A robot's forearm is open on both sides for its wrist drive, and each side needs a cover. One design should fit both if possible: 1,200 a year.

Datum: the wrist's pivot axis, x toward the tool, z across the forearm; height from the cover's seat.

- Edge of the casting, both sides (x, z, radius): (−138, ±32, 20), (41, ±43, 39).
- M3 threads at (−116, ±28), (−56, ±32), (−11, ±35), (30.5, ±20).
- First side: belt pulleys at x = 0 and −108, up to 26 across, with shafts 9.5 high.
- Second side: a coil of thin cables round the pivot, which shifts as the wrist turns and may touch the cover.
- The foam gasket must end up 1 mm thick.
- Coffee splashes, daily wiping.

Edge and screws are symmetrical about the forearm's line, so one cover turned over fits either side, and one mould makes all 1,200. It is injection moulded in ABS.

The shafts stand 9.5 mm high. A cover 13 high with a 2 mm shell gives 11 inside, so they clear it by 1.5. The edge rolls over by 11 mm. The cable coil may rub on the crown, so I keep the inside smooth there, with no ribs.

The eight screws sit in grooves that open at the rim and draw with the mould. Under each head is a 2 mm floor with a 4.15 mm hole for a steel sleeve, which takes the clamping force and leaves the foam 1 mm thick. The gate is on the narrow end, away from the wrist.

The model, in build123d:

```python
"""Forearm cover. Its x is the brief's, its y is the brief's z, across the forearm, and its z is the height from the seat."""

import math
from functools import cache
from typing import NamedTuple
from build123d import *

X, Y, Z = Vector(1, 0, 0), Vector(0, 1, 0), Vector(0, 0, 1)
DRAFT = 1.2  # castings
GATE = (6, 1.6)
GATE_LAND = 0.15
GASKET = 1
SLEEVE = {3: (4.2, 6.5, 0.5), 4: (5.5, 8, 1)}  # cover screws clamp flanged steel sleeves, which set the squeeze: body, flange, its thickness
SLEEVE_PRESS = 0.05
PITCH = {3: 0.5, 4: 0.7, 5: 0.8, 6: 1, 8: 1, 9: 0.5, 12: 1.5, 20: 1.5, 28: 1.5}
CAP_HEAD = {3: (5.5, 2.5), 4: (7, 3), 5: (8.5, 4), 6: (10, 5)}  # ISO 4762: head, key
FORK = [(-138, -32, 20), (41, -43, 39), (41, 43, 39), (-138, 32, 20)]
FORK_SPOTS = [(x, s * z) for x, z in ((-116, 28), (-56, 32), (-11, 35), (30.5, 20)) for s in (1, -1)]
FORK_COVER = 13
FORK_ROLL = 11
FORK_SHELL = 2


def seat(at, axis, x=None, turn=0):
    """A place whose z runs along axis."""
    return Plane(at, x_dir=x or (Y if abs(axis.X) > 0.9 else X), z_dir=axis).location * Rot(0, 0, turn)


SCREW_KINDS = {"ISO4762": "Screw", "ISO10642": "Countersunk screw", "ISO4026": "Set screw"}


class Screws(NamedTuple):
    """A set of like screws: where their threads begin, the way they go in, and the thickness that they clamp."""
    spots: list
    way: Vector
    size: int
    length: float
    grip: float
    through: float = 0  # the wall, if it is tapped right through
    kind: str = "ISO4762"

    @property
    def thread(self):
        return self.through or math.ceil(2 * (self.length - self.grip + 1.5 * PITCH[self.size]) - 0.01) / 2

    @property
    def tapped(self):
        return self.thread + 2 * PITCH[self.size] * bool(self.through)

    @property
    def drilled(self):
        return self.tapped + 1.75 * PITCH[self.size]

    @property
    def name(self):
        return f"{SCREW_KINDS[self.kind]} M{self.size}x{self.length:g}"

    @property
    def sleeve(self):
        return f"Sleeve M{self.size}x{sleeve_length(self.size):g}"

    def at(self, place):
        return self._replace(spots=[(place * Pos(p)).position for p in self.spots], way=heading(place, self.way))


def heading(place, way):
    return (place * Pos(way)).position - place.position


def flat(spots, z=0.0):
    return [Vector(x, y, z) for x, y in spots]


def sleeve_length(size):
    return size - 0.5 + GASKET


def cover_screws(spots, way, size):
    return Screws(spots, way, size, 2 * size + 2, sleeve_length(size))


CUT = Mode.SUBTRACT


def level(z):
    return Plane.XY.offset(z)


def outline(corners, plane=Plane.XY, inset=0.0):
    """Straight lines and tangent arcs round the corners, drawn in by inset."""
    arcs, spots = [], [Vector(c[0], c[1]) for c in corners]
    for k, here in enumerate(spots):
        a, b = (here - spots[k - 1]).normalized(), (spots[(k + 1) % len(spots)] - here).normalized()
        turn = math.atan2(a.cross(b).Z, a.dot(b))
        inward, hand = Z.cross(a + b).normalized(), math.copysign(1, turn)
        corner = here + inward * (inset / math.cos(turn / 2))
        radius = max(corners[k][2] - hand * inset, min(corners[k][2], 4))
        run = radius * math.tan(abs(turn) / 2)
        arcs.append((corner - a * run, corner + inward * (hand * radius * (1 / math.cos(turn / 2) - 1)), corner + b * run))
    assert all((arc[0] - arcs[k - 1][2]).dot(spots[k] - spots[k - 1]) > 0 for k, arc in enumerate(arcs)), f"arcs overlap in {corners} at {inset}"
    return plane * Wire([e for k, arc in enumerate(arcs) for e in (Edge.make_line(arcs[k - 1][2], arc[0]), Edge.make_three_point_arc(*arc))])


def oblong(u0, u1, v0, v1, radius):
    return [(u0, v0, radius), (u1, v0, radius), (u1, v1, radius), (u0, v1, radius)]


def prism(corners, planes, start, end, inset=0.0, draft=DRAFT, edge=0):
    """The outline from planes(start) to planes(end), narrowing by the draft, its far edge rounded."""
    way = planes(end).origin - planes(start).origin
    solid = Solid.make_loft([outline(corners, planes(start), inset), outline(corners, planes(end), inset + way.length * math.tan(math.radians(draft)))], ruled=True)
    return solid.fillet(edge, solid.faces().sort_by(Axis((0, 0, 0), way))[-1].edges()) if edge else solid


def peg(at, way, d, length, draft=0.0):
    """A round boss or bore that starts at a point and runs along way."""
    plane = Plane(at, z_dir=way)
    return Solid.make_cone(d / 2, d / 2 - length * math.tan(math.radians(draft)), length, plane) if draft else Solid.make_cylinder(d / 2, length, plane)


def dome(corners, height, roll, wall=0.0):
    """A side cover's body on z = 0: its edge rolls over by roll. With wall, the room inside."""
    turns = [math.radians(a) for a in range(6, 85, 13)]
    rise = [(math.sin(t) - math.sin(turns[0])) / (math.sin(turns[-1]) - math.sin(turns[0])) for t in turns]
    draw = [(math.cos(turns[0]) - math.cos(t)) / (math.cos(turns[0]) - math.cos(turns[-1])) for t in turns]
    return Solid.make_loft([outline(corners, level((height - wall) * h), wall + (roll - wall) * d) for h, d in zip(rise, draw)])


class Moulding(NamedTuple):
    """A cover on z = 0: what the cavity forms, what the core forms, the core's pins, and the gate's place, width and depth."""
    outside: Solid
    room: Solid
    pins: list
    gate: tuple = ()

    def gated(self, way, size=GATE, land=GATE_LAND):
        """The gate is on the edge that lies furthest along way, clear of the face that seats."""
        rim, (wide, deep) = self.outside.faces().sort_by(Axis.Z)[0].outer_wire(), size
        place = seat(rim.distance_to_with_closest_points(rim.bounding_box().center() + way * 1e5)[1], Z, way)
        outside = self.outside + place * prism(oblong(-1.5, land, -wide / 2 - 1, wide / 2 + 1, 0.5), level, 0, deep + 0.2, draft=1) if land else self.outside
        return self._replace(outside=outside, gate=(place, wide, deep))


def screwed(body, room, rim, spots, size, height, blend=0.0):
    """Gives a cover a groove for each screw, open toward its rim, and the wall round it."""
    grooves, bosses, w, floor = [], [], CAP_HEAD[size][0] / 2 + 0.7, cover_screws(spots, -Z, size).grip - GASKET - SLEEVE[size][2]
    for p in flat(spots):
        place = Plane(p, x_dir=rim.distance_to_with_closest_points(p)[1] - p, z_dir=Z)
        grooves.append(place * prism(oblong(-w, 20, -w, w, w - 0.2), level, floor, height + 1, draft=-0.8))
        bosses.append(place * prism(oblong(-w - 2, 24, -w - 2, w + 2, w + 1.8), level, -1, height + 1, draft=-0.8))
    with BuildPart() as hollow:
        add(room)
        add(bosses, mode=CUT)
        if blend:
            fillet(hollow.edges(Select.NEW).filter_by_position(Axis.Z, 0.1, height), blend)
    return Moulding(body.cut(*grooves), hollow.solid(), [peg(p - Z, Z, SLEEVE[size][0] - SLEEVE_PRESS, floor + 2) for p in flat(spots)])


def cover(form, mirrored=False):
    with BuildPart() as shell:
        add(form.outside)
        add(form.room, mode=CUT)
        add(form.pins, mode=CUT)
        if mirrored:
            mirror(about=Plane.XZ, mode=Mode.REPLACE)
    return shell.part


def forearm_cover_form():
    body, room = (dome(FORK, FORK_COVER, FORK_ROLL, wall) for wall in (0, FORK_SHELL))
    return screwed(body, room, outline(FORK), FORK_SPOTS, 3, FORK_COVER).gated(-X, (5, 1.4))


@cache
def make_forearm_cover():
    return cover(forearm_cover_form())


result = make_forearm_cover()
```
